We need the two side rails of a desk pen plotter, 4,000 a year. A bridge rolls along each rail.

Datum: the middle of the rail's length and section.

- Wheels of 24 mm diameter run above and below, axles 20.2 mm from the datum. Their rims have a 5.6 mm flat between 45 degree flanks.
- A 6 mm belt lies along the top under the wheels. M4 slot nuts, 10 mm wide, clamp it at 200 mm either way.
- Two cross members, 20 mm square with M5 threads in their ends, butt against the inner side at 95 mm either way.
- An end plate closes each end, 210 mm from the datum, with one M5 screw on the axis.
- On the outer side a switch travels past, its screw heads 10.6 mm from the datum.

The worst load is 35 N in the middle, carried at the ends. Dry office air.

Wheels, belt and nuts all want a groove along the whole length, so this is an extrusion: 6063-T6, 20 mm square, sawn to 420 mm and anodised. The slot mouth opens at 45 degrees to 9.2 mm, which seats the wheel's flanks. Below that it is 6.2 mm wide and lets the belt in, and behind the lips it is 11 mm wide for the nuts.

The core is 4.2 mm, the tapping size for M5, so the ends need only a tap, 14 mm deep.

The cross members are pulled up by M5 screws through the rail. A cap head on the outer face would stand 15 mm from the middle and hit the switch. I bore 9 mm holes down to the slot's floor, 6.1 mm deep, and the 5 mm heads end 1.1 mm below the face.

With about 6,900 mm⁴, 35 N bends the rail 0.11 mm over 420 mm.

CAD program (CadQuery, mm):

```python
"""Rail."""

import cadquery as cq

CLEAR = {3: 3.4, 4: 4.5, 5: 5.5}  # clearance holes
PROFILE = 20
HALF = PROFILE / 2
VEE, MOUTH, LIP = 9.2, 6.2, 1.8
SLOT_W, SLOT_FLOOR, SLOT_DEPTH = 11, 6, 6.1
CORE, CORE_TAP = 4.2, 14
BASE_L = 420
CROSS_Y, HEAD_BORE = 95, 9


def both_sides(*corners):
    """The right half of an outline, followed by its mirror image."""
    return [*corners, *[(-c[0], *c[1:]) for c in reversed(corners)]]


def profile_outline():
    side = both_sides((HALF - 0.6, HALF), (VEE / 2, HALF), (MOUTH / 2, HALF - (VEE - MOUTH) / 2), (MOUTH / 2, HALF - LIP), (SLOT_W / 2, HALF - LIP),
                      (SLOT_W / 2, HALF - SLOT_DEPTH + (SLOT_W - SLOT_FLOOR) / 2), (SLOT_FLOOR / 2, HALF - SLOT_DEPTH))
    return [(x * c - y * s, x * s + y * c) for c, s in ((1, 0), (0, 1), (-1, 0), (0, -1)) for x, y in side]


def make_profile(length):
    """Along z, with M5 in both ends of the core."""
    return (
        cq.Workplane("XY")
        .polyline(profile_outline()).close()
        .moveTo(0, 0).circle(CORE / 2)
        .extrude(length / 2, both=True)
        .faces(">Z").workplane().hole(5, CORE_TAP)
        .faces("<Z").workplane().hole(5, CORE_TAP)
    )


rail = (
    make_profile(BASE_L)
    .copyWorkplane(cq.Workplane("YZ", origin=(HALF, 0, 0)))
    .pushPoints([(0, -CROSS_Y), (0, CROSS_Y)])
    .cboreHole(CLEAR[5], HEAD_BORE, SLOT_DEPTH)
)

result = rail
```
